This is the floor of the frame inside a round drone body. Measure from its centre, x forward. It lies on two ridges of the plastic shell, 23 mm wide at x = ±138, within a wall of 191 mm radius. Six arm brackets at 30°, 90° and so on each take four 3.2 mm rivets, 96 and 114 mm out and 37 mm to either side; each pulls outward with 435 N. M5 leg studs pass at (±138, ±112). M4 payload studs sit at (±54, ±72), M3 board posts at (±30, ±30), and M3 nuts for three units at radii of 112 and 164 mm, at 0°, 60° and 120°. A button needs 13 mm at (100, 0), a socket 20 mm at radius 124 and 300°, and two antenna leads 12 mm at (150, 28) turned by 60° and 120°. Yearly need: 200.

Everything here is holes in one plane, so it is a laser-cut disc of 5052 aluminium. It is 372 mm across: that leaves 5.6 mm of metal outside the leg studs' holes, the outermost ones, and 5 mm to the wall.

The brackets load it in its own plane, where thin sheet is stiff. I take 1.2 mm, which also holds clinched nuts, studs and posts, so no screw has to be held from below once the floor is glued in. It stays bare, so that the hardware clinches well.

Six slots of 76 x 38 mm lie between the rivet rows of the brackets, with a window of 68 mm in the middle and two of 52 mm between the slots; all save mass. A 44 mm window at 300° gives room to the payload socket. Clinch holes are 4.2 mm for M3 and 4 mm for the M4 studs, rivet holes 3.3 mm.

The model, in CadQuery:

```python
"""Lower plate."""

import math
import cadquery as cq

ARM_ANGLES = [30 + 60 * k for k in range(6)]  # of the six arm brackets
CLEAR = {2.2: 2.4, 2.5: 2.9, 3: 3.4, 4: 4.5, 5: 5.3, 6: 6.4}  # clearance holes by thread
CLINCH_HOLE = {3: 4.2, 4: 5.4}  # for self-clinching nuts and standoffs; a self-clinching stud takes a hole of its thread's size
RIVET_HOLE_D = 3.3
FRAME_R = 186
FRAME_T = 1.2
FRAME_WINDOWS = [(0, 0, 68), (144, 180, 52), (144, 240, 52), (134, 300, 44)]  # radius, angle, diameter
FRAME_SLOT, FRAME_SLOT_R = (76, 38), 126  # under each bracket
SOLE_RIVETS = (96, 114)
SOLE_RIVET_Y = 37
BOARD_POST = 30
UNIT_R = 138
UNIT_SCREWS = 26
RADIO_ANGLES = (120, 60)
ANTENNA_AT = (150, 28)
COAX_HOLE_D = 12
BUTTON_X = 100
BUTTON_WINDOW_D = 13
PAYLOAD_POST = (54, 72)
LEG_X = 138
LEG_STUD_Y = 112


def polar(r, angle):
    return (r * math.cos(math.radians(angle)), r * math.sin(math.radians(angle)))


def corners(x, y):
    return [(x, y), (-x, y), (-x, -y), (x, -y)]


def turned(spots, angles):
    return [polar(math.hypot(x, y), angle + math.degrees(math.atan2(y, x))) for angle in angles for x, y in spots]


LEG_STUD_SPOTS = corners(LEG_X, LEG_STUD_Y)
PAYLOAD_POST_SPOTS = corners(*PAYLOAD_POST)
ANTENNA_SPOTS = turned([ANTENNA_AT], RADIO_ANGLES)
BOARD_POST_SPOTS = corners(BOARD_POST, BOARD_POST)
UNIT_EARS = [(-UNIT_SCREWS, 0), (UNIT_SCREWS, 0)]
UNIT_SCREW_SPOTS = turned([(UNIT_R + x, y) for x, y in UNIT_EARS], (0, *RADIO_ANGLES))
SOLE_HOLES = [(x, s * SOLE_RIVET_Y) for s in (1, -1) for x in SOLE_RIVETS]
SOLE_RIVET_SPOTS = turned(SOLE_HOLES, ARM_ANGLES)
FRAME_HOLES = {CLINCH_HOLE[3]: BOARD_POST_SPOTS + UNIT_SCREW_SPOTS, RIVET_HOLE_D: SOLE_RIVET_SPOTS, 4: PAYLOAD_POST_SPOTS, CLEAR[5]: LEG_STUD_SPOTS,
               COAX_HOLE_D: ANTENNA_SPOTS, BUTTON_WINDOW_D: [(BUTTON_X, 0)]}

plate = cq.Workplane("XY").circle(FRAME_R)
for r, angle, d in FRAME_WINDOWS:
    plate = plate.pushPoints([polar(r, angle)]).circle(d / 2)
plate = plate.polarArray(FRAME_SLOT_R, ARM_ANGLES[0], 360, 6).slot2D(*FRAME_SLOT)
for d, spots in FRAME_HOLES.items():
    plate = plate.pushPoints(spots).circle(d / 2)

result = plate.extrude(FRAME_T)
```
